The body is the driven core of a hand-tightened drill chuck. Measure from its arbor end, toward the drill.

- JT33 arbor: 15.850 mm at 0, tapering to 14.237 at 25.4.
- Grip ring, bore 22.00, from 2 to 15.5. It must turn with the body under 5 N m.
- Sleeve, bore 24.00 from 16 to 29, then 30.00. It turns on the body.
- 28 balls of 3 mm in the sleeve's corner, pressing forward with 9.2 kN on a face at 32.
- Guide, bore 20.00, from 37.2 forward.
- M10 × 1.5 left-hand screw from the front. Its end travels between 26 and 40.8, and its head must stop on the body at 51. It pushes back with 10.7 kN and carries 8 N m.

Oil and fine chips get in. We need 8,000 a year.

Balls, a sliding thread and a turning sleeve all work on this piece, so it needs a hard skin over a tough core. I turn it from 16MnCr5 bar, case-harden it and grind the working diameters.

The ring's seat is 22.03 mm, a 0.03 mm press fit, with a 15 degree lead-in and a shoulder at 15.5. The journal is 23.97 mm, for 0.03 mm of play. The flange is 29.6 mm, to clear the 30 mm bore, and 5 mm thick: 9,200 / (π × 24 × 5) gives 24 MPa in shear. Its corner is a 1.52 mm radius that serves as the inner ball race.

Behind the taper, a 15 mm relief lets the grinding wheel run out. The thread runs from 30.9 to the nose at 51, so 10.2 mm still overlap when the screw is furthest out. The 13 mm passage and the relief behind it give the screw's end room to withdraw.

The model, in CadQuery:

```python
"""Body."""

import cadquery as cq
from math import radians, tan

play = 0.03  # on ground diameters, off the shaft
edge = 0.3
drill_point = 0.3  # length of a drill's cone, in diameters
root_r = 0.5
ring_l = 13.5
ring_z = 2  # the body stands out behind the ring
ring_grip = 0.03  # interference on the body's tail
socket_d, socket_end_d, socket_l = 15.85, 14.237, 25.4  # Jacobs taper JT33
relief_d, relief_l = 15, 3.15
passage_d, passage_end = 13, 30
tail_d, journal_d, spigot_d, body_l = 22, 24, 20, 51
flange_d, flange_z, flange_l = 29.6, 32, 5
lead_l, lead_angle = 1.5, 15  # starts the ring on its press fit
race_r = 1.52
screw_d = 10
tail_l = ring_z + ring_l
seat_d = tail_d + ring_grip
lead_d = seat_d - 2 * lead_l * tan(radians(lead_angle))
nut_z = passage_end + drill_point * (passage_d - screw_d)  # the thread starts in the drill's cone


def radii(*points):
    """Half section from (diameter, z) corners."""
    return [(d / 2, z) for d, z in points]


def rims(part, *places):
    """The circular edges at the given (diameter, z)."""
    return part.edges("%CIRCLE").filter(
        lambda e: any(abs(2 * e.radius() - d) < 0.1 and abs(e.Center().z - z) < 0.01 for d, z in places))


flange_end, relief_end = flange_z + flange_l, socket_l + relief_l
body = (
    cq.Workplane("XZ")
    .polyline(radii(
        (socket_d, 0), (lead_d, 0), (seat_d, lead_l), (seat_d, tail_l), (journal_d - play, tail_l),
        (journal_d - play, flange_z), (flange_d, flange_z), (flange_d, flange_end),
        (spigot_d - play, flange_end), (spigot_d - play, body_l), (screw_d, body_l),
        (screw_d, nut_z), (passage_d, passage_end), (passage_d, relief_end),
        (relief_d, relief_end), (relief_d, socket_l), (socket_end_d, socket_l)))
    .close()
    .revolve(360, (0, 0, 0), (0, 1, 0))
)
body = rims(body, (journal_d, flange_z)).fillet(race_r)  # inner ball race
body = rims(body, (spigot_d, flange_end)).fillet(root_r)
body = rims(body, (socket_d, 0), (lead_d, 0), (journal_d, tail_l), (flange_d, flange_z),
            (flange_d, flange_end), (spigot_d, body_l)).chamfer(edge)

result = body
```
